This base holds the left gearmotor of a tracked carrier and slides to tension its chain. Datum: deck top z = 0, track middle x = 0 (outward is −x), driven end y = 0.

- Gearbox output axis: y 132, z 71; its foot lies 65 mm lower. Four M6 threads open downward at x ±33, y 100 and 170. The foot starts at y 86; from z 16 up, the gearbox's cover and its screw heads reach forward to y 75.5.
- Deck bolts: M8 at x ±58, y 130 and 225. Travel: 3 mm toward the driven end, 22 mm away from it.
- Two M10 adjusting studs run along y at x ±34, z 42, from a fixed plate at y 38.
- A bearing upright, 72 mm wide, stands on the base at x −99 to −107, centred on y 132. The bearing on its outer side presses down with 3.6 kN, at x −118. The housing's wall lies below, at x −108 to −112.
- The chain also pulls toward the driven end, with up to 1.2 kN in reverse at the far end of the travel.
- 30 a year, outdoors.

Axis height less foot height leaves 6 mm, so the base is 6 mm S235, laser-cut with one fold.

The flat part is 140 × 177 mm. Its front edge is folded up to 58 mm, with an 8 mm inside radius, and takes the two studs in 11 mm holes. Its inside face, at y 74, stays 1.5 mm clear of the gearbox's cover screws, which slide with it. The studs resist the chain's pull along the slide.

Four slots, 9 × 33 mm, give an M8 bolt 25 mm of travel. They sit 9.5 mm nearer the driven end than the bolts, which divides the travel into 3 and 22 mm. The gearbox screws are countersunk from below, so the base slides flat on the deck.

A wing 80 mm wide reaches out to x = −114, past the housing's wall. The upright is welded to it, and its 3.6 kN goes down into the wall. The load acts 8 mm outside the wall's middle, so the wing still bends, with at most 29 N m: 60 MPa in its 80 × 6 mm section, against a yield of 235 MPa. The wing's rear edge runs back at a slant into the plate.

CAD program (CadQuery, mm):

```python
"""Motor base. The left one: its wing reaches out over the housing's wall.

It is drawn from the deck's top; DECK_Z, DRIVE_Z, OUTPUT_Z and STUD_Z are heights over the ground.
"""

import math
import cadquery as cq

SIDES = (-1, 1)
CLEARANCE = {4: 4.5, 6: 6.6, 8: 9, 10: 11, 12: 13, 16: 17}
BAY = 224  # over the housing's two walls
DECK_Z = 400
WALL_OUT = BAY / 2
THICK_PLATE = 6
DRIVE_Y, DRIVE_Z = 60, 255
CHAIN_CENTRES = 227.7
OUTPUT_Z = 471
CHAIN_ANGLE = math.degrees(math.asin((OUTPUT_Z - DRIVE_Z) / CHAIN_CENTRES))
OUTPUT_Y = DRIVE_Y + CHAIN_CENTRES * math.cos(math.radians(CHAIN_ANGLE))
GEAR_FEET = [(x, y) for x in (-33, 33) for y in (-32, 38)]
BASE_W, BASE_Y, BASE_H, BASE_BEND_R, BASE_TRAVEL = 140, (68, 245), 58, 8, (-3, 22)  # the travel takes up 2.2% of wear in the chain
BASE_BOLTS = [(x, y) for x in (-58, 58) for y in (130, 225)]
STUD_X, STUD_Z = 34, 442
UPRIGHT_W = 72
WING_X, WING_W = WALL_OUT + 2, UPRIGHT_W + 8

COUNTERSINK_M6 = 13.44  # ISO 10642

outer, front, back = BASE_BEND_R + THICK_PLATE, OUTPUT_Y - WING_W / 2, OUTPUT_Y + WING_W / 2

base = (
    cq.Workplane("YZ")
    .moveTo(BASE_Y[1], 0)
    .lineTo(BASE_Y[1], THICK_PLATE)
    .lineTo(BASE_Y[0] + outer, THICK_PLATE)
    .tangentArcPoint((BASE_Y[0] + THICK_PLATE, outer), relative=False)
    .lineTo(BASE_Y[0] + THICK_PLATE, BASE_H)
    .lineTo(BASE_Y[0], BASE_H)
    .lineTo(BASE_Y[0], outer)
    .tangentArcPoint((BASE_Y[0] + outer, 0), relative=False)
    .close()
    .extrude(BASE_W / 2, both=True)
)

wing = (
    cq.Workplane("XY")
    .polyline([(-BASE_W / 2, front), (-BASE_W / 2, back + WING_X - BASE_W / 2), (-WING_X, back), (-WING_X, front)])
    .close()
    .extrude(THICK_PLATE)
    .edges("|Z")
    .edges("<X")
    .fillet(4)
)

slots = (
    cq.Workplane("XY")
    .pushPoints([(x, y - sum(BASE_TRAVEL) / 2) for x, y in BASE_BOLTS])
    .slot2D(BASE_TRAVEL[1] - BASE_TRAVEL[0] + 8, CLEARANCE[8], 90)
    .extrude(THICK_PLATE)
)

base = base.union(wing).cut(slots)

# the gear's feet, countersunk from below
base = (
    base.copyWorkplane(cq.Workplane(cq.Plane(origin=(0, OUTPUT_Y, 0), xDir=(-1, 0, 0), normal=(0, 0, -1))))
    .pushPoints(GEAR_FEET)
    .cskHole(CLEARANCE[6], COUNTERSINK_M6, 90, depth=THICK_PLATE)
)

# the studs' holes in the upright flange
base = (
    base.copyWorkplane(cq.Workplane("XZ", origin=(0, BASE_Y[0], 0)))
    .pushPoints([(s * STUD_X, STUD_Z - DECK_Z) for s in SIDES])
    .hole(CLEARANCE[10], THICK_PLATE)
)

result = base
```
